- Carries the front of a weight bench's beam on its front base.
- Datum: centre of the leg's lower seat, a level steel plate. The plate is 70 mm fore and aft and 150 mm across, with bolts 57.5 mm either side of the datum under 20 mm washers.
- Upper seat: centre 193 mm behind and 334 mm above the datum, on a plate that slopes 8° down to the rear. Bolts lie 55 mm before and behind that centre, also with 20 mm washers. A hole in the plate opens into the leg.
- On the rear side, two lugs spanning 47 mm across carry a guide tube. Its bolt is 137 mm behind and 105 mm above the datum.
- Load: the guide tube pushes forward with 3.3 kN. Take 390 Nm fore and aft at the lower end.
- Indoors, sweat.
- 2,000 a year.

Joining the two seat centres gives a leg 386 mm long, standing at 60° to the floor. A single straight tube does this with two saw cuts: 30° off square at the foot and 22° at the top.

The section is 70 x 50 x 2 mm, with the 70 mm side across the bench. That gives the guide lugs a flat face wider than their 47 mm. Fore and aft the section modulus is about 7,600 mm³, so 390 Nm gives 51 MPa. S355 leaves a good reserve at the welded ends.

The 50 mm depth also leaves room for the bolts. Cut at 22° it covers 54 mm of the upper plate, so its faces stay 18 mm clear of the washers. On the lower plate it covers 58 of the 70 mm, which leaves a ledge for the weld.

The leg needs no holes of its own, since it vents through the upper plate. It is powder coated after welding.

CAD program (FreeCAD, mm):

```python
"""Front leg.

The origin is the brief's datum, but z runs up the leg's own axis, which leans 30 degrees to the rear in the bench.
The leg's rear side, which takes the guide lugs, is at +x.
"""

import FreeCAD as App
import Part
from FreeCAD import Vector
from math import cos, dist, radians, sin, tan

FRAME_W, FRAME_H = 70, 50
WALL, BORE_R = 2, 1  # tube walls, and the tubes' inside corners
THICK = 4
STOUT = 5
HEAVY = 6
SOLE = 14
FRONT_PLATES = (STOUT, HEAVY)  # under and on the base; the front joint carries 390 Nm
NOSE, BEAM_SLOPE, LEG_ANGLE = (-38, 466), 8, 60


def step(point, length, angle):
    return point[0] + length * cos(radians(angle)), point[1] + length * sin(radians(angle))


def meet(point, angle, other, other_angle):
    """Where two lines of the side view cross."""
    a = radians(other_angle)
    return step(point, ((other[0] - point[0]) * sin(a) - (other[1] - point[1]) * cos(a)) / sin(a - radians(angle)), angle)


def upright_edges(shape):
    return [e for e in shape.Edges if abs(e.tangentAt(e.FirstParameter).z) > 0.999]


BASE_TOP = SOLE + FRAME_H
FRONT_FOOT = (0, BASE_TOP + FRONT_PLATES[1])
LEG_TOP = meet(FRONT_FOOT, LEG_ANGLE, step(NOSE, FRAME_H / 2 + THICK, -BEAM_SLOPE - 90), -BEAM_SLOPE)

w, h, wall = FRAME_H, FRAME_W, WALL
length = dist(FRONT_FOOT, LEG_TOP)
start, end = 90 - LEG_ANGLE, 90 - LEG_ANGLE - BEAM_SLOPE
start_rise, end_rise = w / 2 * tan(radians(start)), w / 2 * tan(radians(end))

bore = Part.makeBox(w - 2 * wall, h - 2 * wall, length + 2 * w, Vector(wall - w / 2, wall - h / 2, -w))
bore = bore.makeFillet(BORE_R, upright_edges(bore))

side = Part.makePolygon([
    Vector(-w / 2, -h / 2, -start_rise),
    Vector(w / 2, -h / 2, start_rise),
    Vector(w / 2, -h / 2, length + end_rise),
    Vector(-w / 2, -h / 2, length - end_rise),
    Vector(-w / 2, -h / 2, -start_rise),
])
leg = Part.Face(side).extrude(Vector(0, h, 0))
leg = leg.makeFillet(wall + BORE_R, upright_edges(leg))

result = leg.cut(bore)
Part.show(result)
```
